This is the front end of a vacuum chamber: it joins a quartz tube to a hand-changed port. Millimetres from its front face, z to the rear.

- Port: 50.8 plug, 36 long, pushed in by hand until its 55 shoulder meets the front face. Greased O-ring 50.5 × 1.8, housed here.
- Collar: M64 × 1.5, reaching z 13.5.
- Stand: plate from z 23 to 33, bore 64.2; four M5 screws from the front on radius 42, at 45° to the vertical.
- Quartz: 70 across, starts at z 48.5 behind a cushion 1 thick, 70.2 across, with 0.5 play. O-ring 70 × 3.5.
- Gland: meets the rear face at z 61; spigot 75.3 across, 3 long; six M4 on radius 44.
- Gas: G1/8 fitting from below at z 43, flat seat 48.5 from the axis; gas enters behind the plug.
- Room: radius 60.
- Air pushes it rearward with 390 N.
- Base pressure 1e-7 mbar; oxygen plasma nearby.

Two seals and two fits share one axis, so this is a turned part, from hollow bar. Stainless 304L outgasses little and resists oxygen; electropolishing cleans the surface.

The bore is 50.9, which gives the port 0.1 of play. The port's O-ring sits at z 28 in a groove of 53.85: the gap of 1.525 squeezes the 1.8 cord by 15%, light enough to push by hand. The plug's 36 mm reach well past it.

At the rear, a room of 75.4 leaves 2.7 round the quartz and squeezes the 3.5 cord by 23%. The floor lies at z 47, where the cushion rests.

The nose is threaded for 15.5, then relieved, then plain 64 to centre in the stand. The body behind is 100 across and 28 thick. That holds blind M5 threads in front and M4 behind, none of which opens into the vacuum. Only the 3 mm gas jet breaks into the bore.

The model, in FreeCAD:

```python
"""Front flange. z = 0 is its front face; z runs to the rear and y down, so BACK, UP and DOWN only name +y, +z and -z here."""

import math
import FreeCAD as App
import Part
from FreeCAD import Vector

BACK = Vector(0, 1, 0)
DOWN = Vector(0, 0, -1)
UP = Vector(0, 0, 1)
PITCH = {2: 0.4, 2.5: 0.45, 3: 0.5, 4: 0.7, 5: 0.8, 6: 1, 8: 1.25}  # ISO coarse threads
G18, G18_PITCH = 9.73, 0.907  # ISO 228 G1/8
EDGE, CORE_PITCHES = 0.5, 3  # chamfer on turned ends; how much deeper a core hole is than its thread
NOSE_Y, NOSE_D, NOSE_PITCH, NOSE_THREAD = 15, 64, 1.5, 15.5
PORT_BORE = 50.9
PORT_SEAL_AT, PORT_GROOVE_D, PORT_GROOVE_W = 28, 53.85, 2.4  # squeezes a greased 1.8 cord by 15%
STAND_T = 10
FRONT_STAND_Y = 38
FLANGE_D, FLANGE_T, FLANGE_SCREW_R = 100, 28, 42
FLANGE_Y = FRONT_STAND_Y + STAND_T
NOSE_L = FLANGE_Y - NOSE_Y
SOCKET_D = 70.6
SOCKET_DEPTH = 14
SEAL_ROOM_D, SEAL_ROOM_W, SEAL_LEAD_IN = 75.4, 4.3, 1.5  # squeezes a 3.5 cord by 23%
GLAND_SPIGOT, GLAND_SCREW_R, GLAND_SCREW_COUNT = 3, 44, 6
CHAMBER_THREAD = 11
GAS_Y = 58
FITTING_SEAT_R = 48.5
FITTING_SPOT = 17
FITTING_THREAD = 7.5
GAS_JET = 3
GAS_JET_L = 25
FLANGE_NOSE = [(NOSE_D - 2, 0), (NOSE_D, 1), (NOSE_D, NOSE_L), (FLANGE_D - 2 * EDGE, NOSE_L), (FLANGE_D, NOSE_L + EDGE)]
FLANGE_RIM = [(FLANGE_D - 2 * EDGE, NOSE_L + FLANGE_T), (FLANGE_D, NOSE_L + FLANGE_T - EDGE)]
FLANGE_BORE = [(PORT_BORE + 1.2, 0), (PORT_BORE, 1.5), (PORT_BORE, NOSE_L + FLANGE_T - SOCKET_DEPTH)]
NOSE_RELIEF = (NOSE_D - 2.4, NOSE_THREAD, NOSE_THREAD + 2 * NOSE_PITCH)
PORT_GROOVE = (PORT_GROOVE_D, PORT_SEAL_AT - PORT_GROOVE_W / 2, PORT_SEAL_AT + PORT_GROOVE_W / 2)
SOCKET = [(SEAL_ROOM_D + 2 * SEAL_LEAD_IN * math.tan(math.radians(30)), 0), (SEAL_ROOM_D, -SEAL_LEAD_IN), (SEAL_ROOM_D, -GLAND_SPIGOT - SEAL_ROOM_W),
          (SOCKET_D, -GLAND_SPIGOT - SEAL_ROOM_W), (SOCKET_D, -SOCKET_DEPTH)]
FLANGE_SOCKET = [(d, NOSE_L + FLANGE_T + z) for d, z in SOCKET]


def circle(z, way, radius, count, start=0):
    """Seats (point, drilling direction) on a circle about z."""
    angles = [math.radians(start + 360 * k / count) for k in range(count)]
    return [(Vector(radius * math.cos(a), radius * math.sin(a), z), way) for a in angles]


FLANGE_SCREWS = circle(NOSE_L, UP, FLANGE_SCREW_R, 4, 45)
GLAND_SCREWS = circle(NOSE_L + FLANGE_T, DOWN, GLAND_SCREW_R, GLAND_SCREW_COUNT)
FLANGE_INLET = (Vector(0, FITTING_SEAT_R, GAS_Y - NOSE_Y), -BACK)
FLANGE_THREADS = [(FLANGE_SCREWS, 5, CHAMBER_THREAD), (GLAND_SCREWS, 4, 7.5)]


def disc(d, z0, z1):
    return Part.makeCylinder(d / 2, z1 - z0, Vector(0, 0, z0))


def turned(*profile):
    """Revolves a profile of (diameter, z) about z."""
    points = [Vector(d / 2, 0, z) for d, z in profile]
    section = Part.Face(Part.makePolygon(points + points[:1]))
    return section.revolve(Vector(0, 0, 0), UP, 360)


def groove(d, z0, z1):
    """A groove from outside, down to d."""
    return turned((d, z0), (3 * d, z0), (3 * d, z1), (d, z1))


def drill(shape, seats, d, depth):
    """Holes from the seats into the shape."""
    return shape.cut([Part.makeCylinder(d / 2, depth, point, way) for point, way in seats])


def tap(shape, seats, d, depth, pitch=None):
    """Blind threads, with their deeper core holes."""
    pitch = pitch or PITCH[d]
    shape = drill(shape, seats, round(d - pitch, 1), depth + CORE_PITCHES * pitch)
    return drill(shape, seats, d, depth)


def gas_port(shape, seat, d, depth):
    shape = tap(shape, [seat], G18, FITTING_THREAD, G18_PITCH)
    return drill(shape, [seat], d, depth)


flange = turned(*FLANGE_NOSE, *FLANGE_RIM[::-1], *FLANGE_SOCKET, *FLANGE_BORE[::-1])
flange = flange.cut(groove(*NOSE_RELIEF))
flange = flange.cut(disc(*PORT_GROOVE))
for holes in FLANGE_THREADS:
    flange = tap(flange, *holes)
flange = flange.cut(Part.makeCylinder(FITTING_SPOT / 2, 5, FLANGE_INLET[0], BACK))
flange = gas_port(flange, FLANGE_INLET, GAS_JET, GAS_JET_L)

result = flange
Part.show(result)
```
